Insulation is needed between the copper and the iron in each slot of a 220 V motor's stator, 240,000 pieces a year. The core is 60 mm long. A slot lies between two teeth whose centre lines meet at the shaft axis at 30°; its flanks run 4.8 mm off each centre line, from 36.8 to 52.3 mm along it. The undersides of the tooth tips and the slot's back stand square to these lines, so the back is two flats that meet midway, 54.1 mm from the axis. The slot has 0.5 mm corners, and it opens inward through a 3 mm mouth. A 2.4 mm winding needle passes that mouth and pulls 1.2 mm wire against the lining, so the lining must not narrow the mouth, take much copper space or leave a surface path from wire to iron shorter than 3 mm at the core's ends. The winding runs at about 100 °C and is varnished afterwards.

One unbroken film has no joint for a spark to find, so the liner is a single piece of 0.25 mm PET, cut flat on a steel-rule die and creased over a hot form. A moulded lining would need a thicker wall and cost turns.

It follows the slot with 0.05 mm of play, along both flanks, the back and the undersides of the tooth tips. There it stops 8.2 mm off each tooth's centre line. The two edges are then about 3.2 mm apart, so they stay out of the mouth and the needle's way. The creases have an inner radius of 0.3 mm.

The film is 66 mm long and stands 3 mm out of each end of the core, which makes the surface path the brief asks for.

The model, in CadQuery:

```python
"""Slot liner."""

from math import cos, radians, sin
import cadquery as cq

SHEET_T = 0.5
SHEETS = 120
STACK_L = SHEETS * SHEET_T
TEETH = 12
TOOTH_W = 9.6
TIP_AT = 36.8
YOKE_AT = 52.3
LINER, LINER_PLAY, LINER_R, LINER_EDGE, CUFF = 0.25, 0.05, 0.3, 8.2, 3


def polar(radius, angle):
    return radius * cos(radians(angle)), radius * sin(radians(angle))


def turned(point, angle):
    """A point (x, y, ...) turned about Z."""
    c, s = polar(1, angle)
    return (c * point[0] - s * point[1], s * point[0] + c * point[1], *point[2:])


def outline(points):
    """A closed wire through points (x, y), or (x, y, radius) where the corner is round."""
    wire = cq.Wire.makePolygon([cq.Vector(*p[:2]) for p in points], close=True)
    for x, y, radius in (p for p in points if len(p) == 3):
        corner = min(wire.Vertices(), key=lambda v: (v.Center() - cq.Vector(x, y)).Length)
        wire = wire.fillet2D(radius, [corner])
    return wire


def liner_corners(depth):
    """The film's way round a slot that lies along X, at this depth under the face that it turns to the iron."""
    half, off, r = 180 / TEETH, LINER_PLAY + depth, LINER_R + LINER - depth
    side = [turned(corner, -half) for corner in ((TIP_AT + off, LINER_EDGE), (TIP_AT + off, TOOTH_W / 2 + off, r), (YOKE_AT - off, TOOTH_W / 2 + off, r))]
    return side + [((YOKE_AT - off) / cos(radians(half)), 0, r)] + [(x, -y, *rest) for x, y, *rest in reversed(side)]


result = (
    cq.Workplane("XY")
    .add(outline(liner_corners(0) + liner_corners(LINER)[::-1]))
    .toPending()
    .extrude((STACK_L + 2 * CUFF) / 2, both=True)
)
```
